- Sets how deeply a spindle's bevel gear meshes with its pinion, in a driven tool holder for lathes.
- It sits on the spindle between a ground shoulder and the gear's back face, nominally 2.5 mm apart. The fitter needs up to 0.2 mm more or less.
- Spindle: 20.5 mm seat, with a 0.75 mm radius in the corner. The shoulder's flat ends at 24.2 mm diameter.
- Gear: flat back, 40 mm across, with a hexagon hole 19 mm across flats.
- The housing's bore round it is 38 mm.
- Clamped with about 5.5 kN, and turns with the spindle at up to 5,000 rpm in grease.
- One per holder, 300 holders a year.

The gear's position depends on several machined lengths, so the last hundredths are ground off this ring at assembly. It is turned from 42CrMo4 with 0.25 mm of stock on each face, then ground flat and parallel to the thickness the mesh needs, 2.5 mm nominal.

The bore is 20.6 mm, a free fit on the seat, so the ring comes off easily for regrinding. A 0.75 mm chamfer on one side of the bore clears the radius in the spindle's corner. Without it the ring would ride up on that radius and hold the gear out of place. The chamfer is turned 1 mm deep, because grinding its face takes off 0.25 mm. All further grinding to thickness is done on the plain face.

The outside is 25 mm, which covers the whole shoulder and stays well clear of the housing. Between the chamfer and the shoulder's edge, 22.1 to 24.2 mm, some 76 mm² carries the clamping force. That gives 5,500 / 76, about 72 MPa, which this steel takes without settling.

CAD program (FreeCAD, mm):

```python
"""Shim."""

import FreeCAD as App
import Part
from FreeCAD import Vector

ROOT_R = 0.75  # radius in the corner of the spindle's shoulder, and the chamfer that clears it
SHIM = (20.6, 25, 2.5)


def make_ring(bore, outside, width):
    ring = Part.makeCylinder(outside / 2, width)
    return ring.cut(Part.makeCylinder(bore / 2, width))


shim = make_ring(*SHIM)
bottom_edges = [e for e in shim.Edges if abs(e.CenterOfMass.z) < 1e-6]
shim = shim.makeChamfer(ROOT_R, [min(bottom_edges, key=lambda e: e.Length)])

result = shim
Part.show(result)
```
